- Front rim of a welded control cabinet, 596 × 389 mm outside. Its side walls are 1.5 mm thick, top and bottom 3 mm.
- The door's foam seal presses on it, between 4 and 8.5 mm from the outer edge on all four sides. The seal must meet one flat, unbroken face.
- The door is hinged on one short side. On the other, a quarter-turn lock sits 50 mm from the edge at mid-height. Its tongue is 18 mm wide, reaches 36 mm toward the edge and must catch behind the rim with about 50 N.
- Fitters work on the control gear through the opening, so keep it as large as possible.
- Board dust, damp wiping.
- 24 a year.

A rim folded from the walls would leave a joint at each corner, just where the foam has to seal. I cut the whole rim from one 1.5 mm sheet of 304 and weld it to the walls.

Three sides are 8.8 mm wide: the seal reaches 8.5 mm in, and the opening's broken edge takes the other 0.3. On the lock's side the rim is 24 mm wide. The tongue reaches to 14 mm from the edge, so it catches by 10 mm. The opening stays 563.2 × 371.4 mm.

The tongue bends that wide side. It pulls about 17.5 mm from the wall, and if only its own 18 mm of width carried the load, 50 N would give 130 N/mm². 304 yields at about 200.

Laser cutting leaves the sheet flat and needs no tool, which suits two dozen a year. The opening's corners have a 2 mm radius.

Laser cutting also leaves sharp edges. Fitters reach through the opening, so its edges are broken by 0.3 mm on both faces before the rim is welded on. If the three narrow sides were only 8.5 mm wide, that would take 0.3 mm of the seal's 4.5 mm of flat face. On the lock's side it leaves the tongue 9.7 of its 10 mm to bear on.

The part in CadQuery (millimetres):

```python
"""Cabinet frame."""

import cadquery as cq

SHEET = 1.5
TUBE = 80
SILL, WAIST = 380, 850  # heights of the tops of two rails of the machine's frame, each TUBE deep; the cabinet stands between them
LIP = 24
SEAL_LAND = 8.5  # the seal reaches so far in
EDGE_BREAK = 0.3
CABINET_W = 596
CABINET_H = WAIST - TUBE - SILL - 1


def enclosure_frame(w, h):
    """The land for the door's seal, with a lip for the lock."""
    narrow = SEAL_LAND + EDGE_BREAK  # the seal's land stays flat beside the broken edge
    opening = (
        cq.Workplane("XY")
        .center((narrow - LIP) / 2, 0)
        .rect(w - narrow - LIP, h - 2 * narrow)
        .extrude(SHEET)
        .edges("|Z")
        .fillet(2)
    )
    return cq.Workplane("XY").rect(w, h).extrude(SHEET).edges("|Z").fillet(2).cut(opening)


# Fitters reach through the opening, so its edges are broken on both faces
inside_x, inside_y = CABINET_W / 2 - SEAL_LAND, CABINET_H / 2 - SEAL_LAND
result = (
    enclosure_frame(CABINET_W, CABINET_H)
    .faces("|Z")
    .edges(cq.selectors.BoxSelector((-inside_x, -inside_y, -1), (inside_x, inside_y, SHEET + 1), boundingbox=True))
    .chamfer(EDGE_BREAK)
)
```
